- Carries the bearing of a large ring gear in a rack carrier's lift, and holds a clear pane under a camera that looks down through it.
- Heights run up from the lift bed's top face, in mm.
- Bed: 110 mm bore, M5 threads on a 124 circle at 45°.
- Bearing: steel inner ring, 140 bore and 18 wide, lower face at 8. It stands still while the outer ring turns at 45 rpm. Side load under 1 kN.
- A clamp ring with a 109 bore lies on the bearing at 26.
- Four camera posts stand on the 124 circle at 0, 90, 180 and 270°, with M5 studs reaching 6 below 26.
- Pane: 102.8 across and 2 thick, top at 60, close under the lens. The view needs at least 85 clear.
- 5 to 40 °C. Weight counts.
- 50 a year.

Everything here is concentric, so it is one turned piece: thick 6061-T6 tube, with the screw holes drilled in a jig.

A 109.9 mm spigot, 5 deep, centres it in the bed. The 150 mm flange is 8 thick and carries the bearing. Above the bearing seat a neck of 108 passes through the clamp ring and rises to 60. Its top is recessed to 104 by 2 deep, which gives the pane a 4 mm ledge. The bore is 96 throughout, more than the view needs.

The bearing seat is 139.95, a slide fit. Aluminium grows about 0.0017 mm per kelvin more than the steel ring at this diameter, so 0.05 mm of play lasts for 30 K. The inner ring stands still, so once it is clamped it can do without a press fit. The bearing may be up to 0.25 narrower than its nominal 18, and on a seat 18 high the clamp ring would then land on the hub and leave the inner ring loose. So the hub's face is turned to lie 0.05 to 0.1 below the upper face of its own bearing's inner ring, as measured, which puts it between 25.65 and 25.95; the program draws it at 25.92, for a ring of the full 18. Hub and bearing are then kept as a pair. One height for every bearing, 25.7, would leave a gap of up to 0.3, into which the screws would dish the clamp ring and lean the camera posts by about 1°; a gap of 0.1 leans them by a third of that.

Four 5.5 mm holes pass the bed screws. Between them are M5 threads, 12 deep, for the camera posts.

The part in build123d (millimetres):

```python
"""Gear hub."""

import math
from build123d import *

PITCH = {3: 0.5, 4: 0.7, 5: 0.8, 6: 1, 8: 1.25, 10: 1.5, 12: 1.75}
CLEAR = {3: 3.4, 4: 4.5, 5: 5.5, 6: 6.6, 8: 9, 10: 11}
LEAD_IN = 0.5
HANG = (Align.CENTER, Align.CENTER, Align.MAX)


def polar(r, angle):
    return r * math.cos(math.radians(angle)), r * math.sin(math.radians(angle))


def circle_of(n, r, start=0, about=(0, 0)):
    return [(about[0] + x, about[1] + y) for x, y in (polar(r, start + k * 360 / n) for k in range(n))]


GROUND_GAP = 22
WINDOW_T = 2
WINDOW_LAP = 4
MAST_R = 62
MAST_POSTS = circle_of(4, MAST_R)
BASE_T = 8
BASE_TOP = GROUND_GAP + BASE_T
BED_T = 20
BED_TOP = BASE_TOP + BED_T
RING_BEARING_BORE = 140
RING_BEARING_W = 18
HUB_SEAT = RING_BEARING_BORE - 0.05  # f6: the standing inner ring slides on, and the aluminium hub has room to grow
HUB_FLANGE, HUB_D, HUB_PILOT, HUB_BORE, HUB_SCREWS, CLAMP_T = 8, 150, 110, 96, circle_of(4, MAST_R, 45), 4
HUB_TOP = BED_TOP + HUB_FLANGE + RING_BEARING_W
HUB_NECK, HUB_WINDOW = 108, HUB_BORE + 2 * WINDOW_LAP  # the hub's neck holds the floor window up to the lens
MAST_L = 100
CAMERA_Z = HUB_TOP + CLAMP_T + MAST_L
LENS_OUT = 68
BAFFLE_FITTED = 2
FLOOR_WINDOW_Z = CAMERA_Z - LENS_OUT - BAFFLE_FITTED - WINDOW_T


def drill(face, points, d, depth):
    """Holes into a face whose z points out of the metal."""
    with Locations(face), Locations(*points):
        Cylinder(d / 2, depth, align=HANG, mode=Mode.SUBTRACT)


def tap(face, points, m, depth):
    """Blind threads, drilled three pitches deeper."""
    drill(face, points, m, depth)
    drill(face, points, round(m - PITCH[m], 1), depth + 3 * PITCH[m])


def top(z):
    return Pos(0, 0, z)


def eased(profile):
    """A closed (diameter, z) profile, outside going up, with every outer corner chamfered."""
    points, out = [Vector(d / 2, z) for d, z in profile], []
    for a, b, c in zip(points[-1:] + points, points, points[1:] + points[:1]):
        u, v = (b - a).normalized(), (c - b).normalized()
        out += [b - u * LEAD_IN, b + v * LEAD_IN] if u.cross(v).Z > 0.9 and b.X else [b]
    return [(round(2 * p.X, 3), round(p.Y, 3)) for p in out]


def section(profile):
    """Half of a round piece, to be revolved about z."""
    with BuildSketch(Plane.XZ) as sketch:
        Polygon(*[(d / 2, z) for d, z in profile], align=None)
    return sketch.sketch


CLAMP_GAP = 0.08  # from the hub's face up to the clamp ring; drawn for a full-width bearing, and turned to suit each hub's own inner ring
HUB_H, HUB_LEDGE, HUB_THREAD, HUB_SPIGOT = HUB_TOP - BED_TOP - CLAMP_GAP, FLOOR_WINDOW_Z - BED_TOP, 12, 5
GEAR_HUB_PROFILE = eased([(HUB_BORE, -HUB_SPIGOT), (HUB_PILOT - 0.1, -HUB_SPIGOT), (HUB_PILOT - 0.1, 0), (HUB_D, 0), (HUB_D, HUB_FLANGE), (HUB_SEAT, HUB_FLANGE),
                          (HUB_SEAT, HUB_H), (HUB_NECK, HUB_H), (HUB_NECK, HUB_LEDGE + WINDOW_T), (HUB_WINDOW, HUB_LEDGE + WINDOW_T), (HUB_WINDOW, HUB_LEDGE),
                          (HUB_BORE, HUB_LEDGE)])

with BuildPart() as part:
    revolve(section(GEAR_HUB_PROFILE), Axis.Z)
    drill(top(HUB_H), HUB_SCREWS, CLEAR[5], HUB_H)
    tap(top(HUB_H), MAST_POSTS, 5, HUB_THREAD)

result = part.part
```
